Design the screw that levels one leg of a welding table. Datum: the top face of the foot disc, on the axis.

Above, a fixed M20 x 2.5 nut, 18 mm high, sits with its lower face anywhere from 10 to 70 mm up. The thread must always fill it.

Below, the disc is 6 mm thick with an 11 mm hole. Its top has a conical seat, 16 mm across and 118 degrees included. Its sole has a 90 degree recess, 16.5 mm across. The disc must tilt 3 degrees each way, stay still while the screw turns, and hang on when the table is lifted. Nothing may touch the floor through it.

A 16 mm spanner turns the screw under load, in the 10 mm gap at the lowest setting. The screw carries 5.5 kN; a caught foot adds 1 kN sideways at the floor. The floor is sometimes damp. 2000 a year.

Length first: 70 mm to the nut, 18 mm through it and a 2 mm starting chamfer make 90 mm above the disc.

The lower end is part of a 14 mm radius ball. It touches the cone on a ring 14.4 mm across (2 × 14 × sin 31°), so the disc tilts freely and the screw turns without it. Two flats, 16 mm apart, run up the first 10 mm for the spanner and stay outside that ring.

A 9 mm spigot passes the 11 mm hole with room to tilt. Its end is riveted to 12.5 mm, which holds the disc when lifted, and it stops 0.8 mm above the sole when level.

A caught foot governs: 1 kN × 76 mm bends the thread root to 160 MPa. S355 takes that and is ductile enough to rivet. The piece is turned and threaded from bar, milled for the flats and zinc plated against damp.

CAD program (CadQuery, mm):

```python
"""Foot stem."""

from math import cos, radians, sqrt, tan
import cadquery as cq

BOLT_AF = 16
STEM_D = 20
STEM_L, STEM_CHAMFER = 90, 2  # above the disc
FLATS_AF, FLATS_L = BOLT_AF, 10  # for the 16 mm spanner
BALL_R, CONE_D, CONE_SLOPE = 14, 16, 31  # the cone is the point of a 118 degree drill
SPIGOT_D, SPIGOT_L, RIVET_D = 9, 5.2, 12.5  # the head stays above the sole
BALL_Z = BALL_R / cos(radians(CONE_SLOPE)) - CONE_D / 2 * tan(radians(CONE_SLOPE))  # ball centre above the disc


def on_ball(r):
    """The profile point on the underside of the ball at radius r."""
    return r, BALL_Z - sqrt(BALL_R**2 - r**2)


def stem_blank(spigot_l):
    """The stem before it is riveted; z = 0 is the top of the disc."""
    flats = (
        cq.Workplane("XY", origin=(0, 0, FLATS_L))  # spanner flats
        .rarray(FLATS_AF + STEM_D, 1, 2, 1)
        .rect(STEM_D, STEM_D)
        .extrude(-FLATS_L - spigot_l)
    )
    return (
        cq.Workplane("XZ")
        .moveTo(0, -spigot_l)
        .lineTo(SPIGOT_D / 2, -spigot_l)
        .lineTo(*on_ball(SPIGOT_D / 2))
        .threePointArc(on_ball((SPIGOT_D + STEM_D) / 4), on_ball(STEM_D / 2))
        .lineTo(STEM_D / 2, STEM_L - STEM_CHAMFER)
        .lineTo(STEM_D / 2 - STEM_CHAMFER, STEM_L)
        .lineTo(0, STEM_L)
        .close()
        .revolve(360, (0, 0), (0, 1))
        .cut(flats)
    )


# riveted head
head = cq.Solid.makeCone(RIVET_D / 2, SPIGOT_D / 2, (RIVET_D - SPIGOT_D) / 2, pnt=cq.Vector(0, 0, -SPIGOT_L))

result = stem_blank(SPIGOT_L).union(cq.Workplane(obj=head))
```
